This is the roof and side walls of a plug-in power supply, 50,000 a year. Every other piece hangs from it. Sizes in mm: x from the middle, y from the front edge, z from the underside.
- Bay 55.2 x 42 x 325; outside 54.5 x 40.
- Two floor covers, flanges 6.2 high, flush outside. Hooks 4 wide at y 27.5, 57.3, 170.3, 224, 298.8 slide 4.5. M2 screws at z 3.8: left y 42, 214, 270; right y 270.
- Faceplate, M2.5 countersunk: roof x -4.5, 9.1, 22.7 at y 7.3; walls y 3.5, z 5.3. A stop pressed into the roof at x -12.8, y 4.1 stands behind its rim.
- Main board on four 4.2 standoffs: (-20.5, 19.8), (17.2, 70.6), (-11, 206), (19.5, 240).
- Upright board: M2.5 seats 2.2 inside the left wall at y 210, z 15 and y 288, z 31.
- Latch: 2.5 rivets at y 32 and 40, z 33.4; catch exits at y 3 to 11, z 27 to 32. Pull 150 N.
- Gaskets 2.3 high at y 19.7, proud 1.8 (roof), 1.2 (walls).
- Rear left top corner clear for a key; rear cover's band on the roof from y 308, x -13.5 to 24.5.

Everything asked for is a hole, a seat or a step in a thin shell that must also shield and carry earth. I use 0.8 mm DC01 steel, zinc plated. At 50,000 a year a progressive die makes all the features in one strip.

The walls step in 0.85 mm just above the covers' flanges, so these end flush. The first 9.5 mm stay flat, cut free by a 1.2 mm relief. L slots let each hook enter and then slide.

The seats are embossed rather than added: 0.5 mm deep on the roof and 1.1 mm on the walls, which sets how far the 2.3 mm gaskets stand out. The upright board's two pads are pressed in 2.2 mm and have slots for scatter.

M2 threads need more than 0.8 mm, so drawn collars bring them to 1.5 mm. The rivets' countersinks are 0.55 mm deep, and half of that comes off the 0.8 mm that bears, which leaves 0.525 mm. Under a 150 N pull, with the twist from the low catch, each rivet hole bears 129 / (2.5 x 0.525) = 98 MPa, below the 140 MPa at which the softest DC01 yields. Local stress at the standoffs has to be proved by a pull test.

CAD program (FreeCAD, mm):

```python
"""Chassis."""

import math
import FreeCAD as App
import Part
from FreeCAD import Vector

WIDTH, HEIGHT, LENGTH = 54.5, 40, 321.5
T, BEND_R = 0.8, 0.4
SIDE = WIDTH / 2
CORNER = T + BEND_R  # room that a square bend takes
FLANGE_H = 6.2  # the covers' flanges, flush with the walls
JOG, JOG_ANGLE, JOG_Z = T + 0.05, 30, FLANGE_H + 0.3  # the walls step in behind the flanges
JOG_TOP = JOG_Z + JOG / math.tan(math.radians(JOG_ANGLE))
EAR_L, RELIEF, RELIEF_Z = 9.5, 1.2, 8.5  # the walls' front ears stay flat
SEAM_Y = 222
SEAM_GAP = 0.3
FRONT_HOOKS, REAR_HOOKS = [27.5, 57.3, 170.3], [SEAM_Y + 2, 298.8]
HOOK_Z = 2.75
SLIDE = 4.5
HOOK_SLOT = (HOOK_Z - 0.05, HOOK_Z + CORNER + 0.15)
WINDOW_IN, WINDOW_Z = 1.6, 36.5  # windows through the bends
WINDOWS = [(1, 8, 6, WINDOW_Z), (1, 90.5, 5, 38), (-1, 31, 6, WINDOW_Z)]  # side, y, length, lower edge
SLIT = ((88, 93), (34.8, 36.6))  # y and z, under the right wall's second window
KEY_X, KEY_Y = -19.6, 312.5  # keying notch at the rear
KEY_Z = 36  # the notch's lower edge
BAND_Y = 308  # the rear cover wraps onto the top as far as this
TOP_SCREWS, TOP_SCREW_Y = [-4.5, 9.1, 22.7], 7.3
SIDE_SCREW = (3.5, 5.3)  # y, z, in both walls
FRONT_LOCKS, REAR_LOCKS, LOCK_Z = [(-1, 42), (-1, 214)], [(-1, 270), (1, 270)], 3.8  # side and y of the screws that hold and earth each cover
SINK_DEPTH = 0.55  # countersinks in the sheet
CASE_HEAD = 4.7
RIVET_HEAD = 3.6
COLLAR_H = 0.7
STOP = (4.2, 2.8, 0.6)
STOP_Y = 4.1
TOP_STOP_X = -12.8
STANDOFFS = [(-20.5, 19.8), (17.2, 70.6), (-11, 206), (19.5, 240)]  # the rear two are blind
STANDOFF_HOLE = 4.22
POSTS, POST = [(210, 15), (288, 31)], (7, 7, 2.2, 3.5)  # y, z of the seats for the output board
POST_SLOT = (4.1, 3.1)  # along z and y: takes up the scatter of the soldered boards
GASKET_Y = 19.7
GASKET_W = 6.5
LONG_GASKET = 30.5
SHORT_GASKET = 18.5
GASKET_Z = 19.8
SEAT_DEPTH, SIDE_SEAT_DEPTH = 0.5, 1.1  # the side gaskets suit a bay 55.2 wide, into which the catch reaches 1.6 or more
LONG_SEAT, SHORT_SEAT = (LONG_GASKET + 1, GASKET_W + 2, SEAT_DEPTH, 0.5), (SHORT_GASKET + 0.4, GASKET_W + 2, SIDE_SEAT_DEPTH, 0.5)
ARM_W = 4.8
ARM_Z = 34.8
ROOT_W = 7.6
ARM_LOW, ARM_TOP = ARM_Z - ARM_W / 2, ARM_Z + ARM_W / 2
CATCH_Y = 3
CATCH_L = 8
SLOT_L, SLOT_Z, CATCH_SLOT = CATCH_Y + CATCH_L + 0.6, (29.2, ARM_LOW + 0.3), (CATCH_Y - 0.5, 26.5)  # in the left wall; y and z of its deeper part
RIVETS = [32, 40]
RIVET_Z = ARM_TOP - ROOT_W / 2
FAN_AT = (5.5, 20.15)
GRILLE_W = 38
BAND_X = [FAN_AT[0] + s * (GRILLE_W / 2 + SEAM_GAP) for s in (-1, 1)]


def top(x, y):
    """Places on the case's outside, with z pointing into it."""
    return App.Placement(Vector(x, y, HEIGHT), App.Rotation(Vector(1, 0, 0), 180))


def wall(side, y, z, inset=0):
    turn = App.Rotation(Vector(0, 0, 1), Vector(0, side, 0), Vector(-side, 0, 0))
    return App.Placement(Vector(side * (SIDE - inset), y, z), turn)


CASE_SCREWS = [top(x, TOP_SCREW_Y) for x in TOP_SCREWS] + [wall(s, *SIDE_SCREW) for s in (1, -1)]


def block(xs, ys, zs):
    """A box between two x, two y and two z."""
    size = [abs(b - a) for a, b in (xs, ys, zs)]
    return Part.makeBox(*size, Vector(min(xs), min(ys), min(zs)))


def round_bends(solid, radius, low, high=math.inf):
    """Rounds the edges that run along y between two heights."""
    edges = [e for e in solid.Edges if e.BoundBox.YLength > 1 and low < e.CenterOfMass.z < high]
    return solid.makeFillet(radius, edges)


def stepped(inset, low):
    """The space within the stepped walls, filled, at a depth in the sheet."""
    x, z = SIDE - inset, HEIGHT - inset
    shift = (inset - T / 2) * math.tan(math.radians(JOG_ANGLE / 2))
    middle = (JOG_Z + JOG_TOP) / 2
    right = [(x, z), (x, JOG_TOP + shift), (x - JOG, JOG_Z + shift), (x - JOG, low)]
    outline = right + [(-u, v) for u, v in right[::-1]]
    points = [Vector(u, EAR_L + RELIEF, v) for u, v in outline + outline[:1]]
    solid = Part.Face(Part.makePolygon(points)).extrude(Vector(0, LENGTH - EAR_L - RELIEF, 0))
    solid = round_bends(solid, CORNER - inset, middle)
    return round_bends(solid, BEND_R + inset, JOG_Z - 1, middle)


def flat(inset):
    """The same between the flat front ears."""
    x = SIDE - inset
    return round_bends(block((-x, x), (0, EAR_L + RELIEF), (0, HEIGHT - inset)), CORNER - inset, HEIGHT / 2)


def press(body, pad, places):
    """Presses a pad's shape inward through the sheet."""
    for place in places:
        inner = place * App.Placement(Vector(0, 0, T), App.Rotation())
        body = body.fuse(pad.transformed(inner.Matrix)).cut(pad.transformed(place.Matrix))
    return body


def hump(length, width, h):
    """A strip across y whose ends slope at 45 degrees."""
    outline = [(-length / 2, 0), (length / 2, 0), (length / 2 - h, h), (h - length / 2, h), (-length / 2, 0)]
    face = Part.Face(Part.makePolygon([Vector(x, -width / 2, z) for x, z in outline]))
    return face.extrude(Vector(0, width, 0))


def emboss(body, places, length, width, h, r):
    """A pad pressed inward, with walls at 45 degrees."""
    if length == width == 2 * r:
        pad = Part.makeCone(r + h, r, h)
    else:
        axis = Vector(0, 0, 1)
        x, y = length / 2 - r, width / 2 - r  # centres of the rounded corners
        parts = [hump(width + 2 * h, 2 * x, h).rotated(Vector(), axis, 90)]
        for angle, u, v in ((0, x, y), (90, -x, y), (180, -x, -y), (270, x, -y)):
            corner = Part.makeCone(r + h, r, h, Vector(), axis, 90)
            parts.append(corner.rotated(Vector(), axis, angle).translated(Vector(u, v, 0)))
        pad = hump(length + 2 * h, 2 * y, h).multiFuse(parts).removeSplitter()
    return press(body, pad, places)


def bridge(body, places, length, width, h):
    """A strip cut along both sides and pressed inward."""
    return press(body, hump(length, width, h), places)


def drill(body, places, tool):
    for place in places:
        body = body.cut(tool.transformed(place.Matrix))
    return body


def countersink(body, places, head):
    body = drill(body, places, Part.makeCone(head / 2, head / 2 - SINK_DEPTH, SINK_DEPTH))
    return drill(body, places, Part.makeCylinder(head / 2 - SINK_DEPTH, T))


def slot(length, width, h):
    """A round-ended slot along x."""
    r = width / 2
    x = length / 2 - r
    outline = [
        Part.LineSegment(Vector(-x, -r, 0), Vector(x, -r, 0)),
        Part.Arc(Vector(x, -r, 0), Vector(x + r, 0, 0), Vector(x, r, 0)),
        Part.LineSegment(Vector(x, r, 0), Vector(-x, r, 0)),
        Part.Arc(Vector(-x, r, 0), Vector(-x - r, 0, 0), Vector(-x, -r, 0)),
    ]
    return Part.Face(Part.Wire([c.toShape() for c in outline])).extrude(Vector(0, 0, h))


chassis = stepped(0, CORNER).cut(stepped(T, 0))
chassis = chassis.fuse(flat(0).cut(flat(T))).removeSplitter()
chassis = chassis.cut(block((-SIDE, SIDE), (EAR_L, EAR_L + RELIEF), (0, RELIEF_Z)))
for y in FRONT_HOOKS + REAR_HOOKS:  # L slots
    chassis = chassis.cut(block((-SIDE, SIDE), (y + SLIDE / 2, y + 1.5 * SLIDE), (0, HOOK_Z)))
    chassis = chassis.cut(block((-SIDE, SIDE), (y - SLIDE / 2, y + 1.5 * SLIDE), HOOK_SLOT))
for side, y, length, low in WINDOWS:
    chassis = chassis.cut(
        block((side * (SIDE - WINDOW_IN), side * SIDE), (y - length / 2, y + length / 2), (low, HEIGHT))
    )
chassis = (
    chassis.cut(block((SIDE - T, SIDE), *SLIT))
    .cut(block((-SIDE, -SIDE + T), (0, SLOT_L), SLOT_Z))
    .cut(block((-SIDE, -SIDE + T), (CATCH_SLOT[0], SLOT_L), (CATCH_SLOT[1], SLOT_Z[1])))
    .cut(block((-SIDE, KEY_X), (KEY_Y, LENGTH), (KEY_Z, HEIGHT)))
    .cut(block(BAND_X, (BAND_Y - SEAM_GAP, LENGTH), (HEIGHT - T, HEIGHT)))
)
chassis = emboss(chassis, [top(0, GASKET_Y)], *LONG_SEAT)
chassis = emboss(chassis, [wall(s, GASKET_Y, GASKET_Z) for s in (-1, 1)], *SHORT_SEAT)
chassis = emboss(chassis, [wall(-1, *p) for p in POSTS], *POST)
chassis = bridge(chassis, [top(TOP_STOP_X, STOP_Y)], *STOP)
chassis = countersink(chassis, CASE_SCREWS, CASE_HEAD)
chassis = countersink(chassis, [wall(-1, y, RIVET_Z) for y in RIVETS], RIVET_HEAD)
chassis = drill(chassis, [top(*p) for p in STANDOFFS], Part.makeCylinder(STANDOFF_HOLE / 2, T))
chassis = drill(chassis, [wall(-1, *p, POST[2]) for p in POSTS], slot(*POST_SLOT, T))
for side, y in FRONT_LOCKS + REAR_LOCKS:  # collars, tapped M2
    place = wall(side, y, LOCK_Z, JOG)
    chassis = chassis.fuse(Part.makeCylinder(1 + T / 2, T + COLLAR_H).transformed(place.Matrix))
    chassis = chassis.cut(Part.makeCylinder(1, T + COLLAR_H).transformed(place.Matrix))

result = chassis.removeSplitter()
Part.show(result)
```
